This gear gives the fast range in a crawler's travel gearbox. It sits on a 30 mm hexagon shaft between a shoulder and a spacer 40 mm across, which are 26 mm apart. A sliding gear of 39 teeth, module 2.5 and 14 mm wide, on a parallel shaft 97.5 mm away, is pushed into mesh from the spacer's side until it lies 0 to 14 mm from the shoulder; both shafts must then turn at the same speed. The torque is 60 N m, at up to 730 r/min in splashed oil, and the driver shifts at a standstill by hand. Build rate: 300 a year.

Equal speeds at 97.5 mm centres with module 2.5 settle the teeth: 97.5 / 2.5 = 39. The tooth force is 60 / 0.04875 = 1.2 kN. On a 14 mm face that bends the teeth at roughly 90 MPa, which is light; the hard surface is needed for the shifting.

I use 16MnCr5, turned, broached, hobbed and case hardened. On the face where the other gear enters, a 120 degree cone is sunk into every tooth gap. This points the teeth, so two gears at rest slide together instead of butting end to end.

A hub 46 mm across and 12 mm long fills the space up to the spacer. It lengthens the grip on the hexagon from 14 to 26 mm, which steadies the wheel, and leaves 5.5 mm of wall over the hexagon's corners. The hexagon has 0.25 mm of play, so the hardened wheel still slides onto the shaft.

CAD program (FreeCAD, mm):

```python
"""High wheel."""

import math
import FreeCAD as App
import Part
from FreeCAD import Vector


def polar(r, angle, z=0):
    return Vector(r * math.cos(math.radians(angle)), r * math.sin(math.radians(angle)), z)


def ring_of(r, count, z=0):
    return [polar(r, 360 * k / count, z) for k in range(count)]


HEX_PLAY = 0.25
M_CHANGE = 2.5
GEAR_W = 14
HIGH = 39
HUB_W = 12
RANGE_HEX = 30
HIGH_HUB_D = 46
POINT_D, POINT_ANGLE = 4, 120  # a cone so many modules across is sunk into each gap, and points the teeth on the side where they enter
EDGE = 0.5
LENGTH = GEAR_W + HUB_W
AXIS = Vector(0, 0, 1)


def tip(module, teeth):
    return module * (teeth + 2)


def involute(module, teeth):
    """A 20 degree spur gear with 0.15 of backlash, its teeth drawn a little past the tip circle."""
    r, pressure = module * teeth / 2, math.radians(20)
    base, root, top = r * math.cos(pressure), r - 1.25 * module, r + 1.08 * module
    roll = lambda a: math.tan(a) - a
    half = lambda q: math.degrees((math.pi * module / 2 - 0.15) / (2 * r) + roll(pressure) - roll(math.acos(min(1, base / q))))
    low = max(base, root + 0.4 * module)
    flank = [(q, half(q)) for q in (low + (top - low) * f for f in (0, 0.42, 1))]
    fillet = [(root + up * module, half(low) + math.degrees(out * module / root)) for up, out in ((0, 0.33), (0.12, 0.125), (0.4, 0))]
    edges = []
    for k in range(teeth):
        middle = 360 * k / teeth
        side = lambda points, way: [polar(q, middle + way * angle) for q, angle in points]
        edges.append(Part.Arc(*side(fillet, -1)).toShape())
        edges.append(Part.Arc(*side(flank, -1)).toShape())
        edges.append(Part.LineSegment(polar(top, middle - half(top)), polar(top, middle + half(top))).toShape())
        edges.append(Part.Arc(*side(flank[::-1], 1)).toShape())
        edges.append(Part.Arc(*side(fillet[::-1], 1)).toShape())
        edges.append(Part.LineSegment(polar(root, middle + fillet[0][1]), polar(root, middle + 360 / teeth - fillet[0][1])).toShape())
    return Part.Wire(edges)


# turned blank, its seam in a gap between two teeth
tip_r, hub_r, bore_r = tip(M_CHANGE, HIGH) / 2, HIGH_HUB_D / 2, (RANGE_HEX - 0.5) / 2
outside = [
    (tip_r - EDGE, 0), (tip_r, EDGE), (tip_r, GEAR_W - EDGE), (tip_r - EDGE, GEAR_W),
    (hub_r, GEAR_W), (hub_r, LENGTH - EDGE), (hub_r - EDGE, LENGTH),
]
bore = [(bore_r + EDGE, 0), (bore_r, EDGE), (bore_r, LENGTH - EDGE), (bore_r + EDGE, LENGTH)]
section = [Vector(r, 0, z) for r, z in outside + bore[::-1]]
blank = Part.Face(Part.makePolygon(section + section[:1])).revolve(Vector(0, 0, 0), AXIS, 360)
blank = blank.rotated(Vector(0, 0, 0), AXIS, 180 / HIGH)

# hexagonal bore
hexagon = ring_of((RANGE_HEX + HEX_PLAY) / math.sqrt(3), 6, -1)
wheel = blank.cut(Part.Face(Part.makePolygon(hexagon + hexagon[:1])).extrude(Vector(0, 0, LENGTH + 2)))

# teeth; the hub lies well inside their root circle
teeth = Part.Face(involute(M_CHANGE, HIGH)).extrude(Vector(0, 0, LENGTH + 2))
teeth.translate(Vector(0, 0, -1))
wheel = wheel.common(teeth)

# points on the upper face of the teeth
point_r = POINT_D * M_CHANGE / 2
point_depth = point_r / math.tan(math.radians(POINT_ANGLE / 2))
point = Part.makeCone(0, 1.1 * point_r, 1.1 * point_depth, Vector(M_CHANGE * HIGH / 2, 0, GEAR_W - point_depth))
wheel = wheel.cut([point.rotated(Vector(0, 0, 0), AXIS, (k + 0.5) * 360 / HIGH) for k in range(HIGH)])

result = wheel.removeSplitter()
Part.show(result)
```
